The muzzle of a toy gun should glow red when a lamp inside it lights. This piece carries the light from the lamp to the muzzle and along the barrel.

All positions are on the barrel's axis, with the muzzle toward −z:
- Barrel bore 8.2 mm, open at z −55.
- A groove in the bore, 10.6 mm across, from z −31.1 to −29.4. The barrel closes round it in two halves.
- The lamp is 5 mm across with a rounded end. It stands from z −29.3 to −36.9, pointing to the muzzle.
- At least 5 mm of the lens shows beyond the barrel, with no sharp end.
- It must not come out of the closed barrel.
- Indoor use. 100,000 a year.

I mould it in transparent red polystyrene, which is clear and cheap and needs no separate colour filter. It is a thin cap instead of a solid rod: the wall is about 1.3 mm throughout, so it cools evenly and the lamp can stand inside it. The hollow is 5.4 mm wide at its mouth and still clears the 5 mm lamp at the lamp's tip.

Outside it is 8 mm across at the flange and narrows by 0.3 mm in radius toward the muzzle. That gives about 0.6° of draft, and the hollow has about the same. A round dome ends it 7.2 mm beyond the barrel, so there is no edge to catch.

A flange 9.6 mm across and 1.4 mm thick sits in the barrel's groove and holds the lens without glue. The mould parts at the back of this flange, and the gate is on its rim, where the groove has 0.5 mm to spare and nobody sees the mark.

CAD program (build123d, mm):

```python
"""Muzzle lens."""

from build123d import *

LENS_D, LENS_Z = 8, (-62.5, -29.5)

r, (tip, back) = LENS_D / 2, LENS_Z
with BuildPart() as lens:
    with BuildSketch(Plane.XZ):
        with BuildLine():
            Polyline((r - 0.3, tip + r), (r, back - 1.4), (r + 0.8, back - 1.4), (r + 0.8, back), (r - 1.3, back), (r - 1.65, tip + r))
            RadiusArc((r - 1.65, tip + r), (0, tip + 1.65), r - 1.65)
            Line((0, tip + 1.65), (0, tip + 0.3))
            RadiusArc((0, tip + 0.3), (r - 0.3, tip + r), 0.3 - r)
        make_face()
    revolve(axis=Axis.Z)

result = lens.part
```
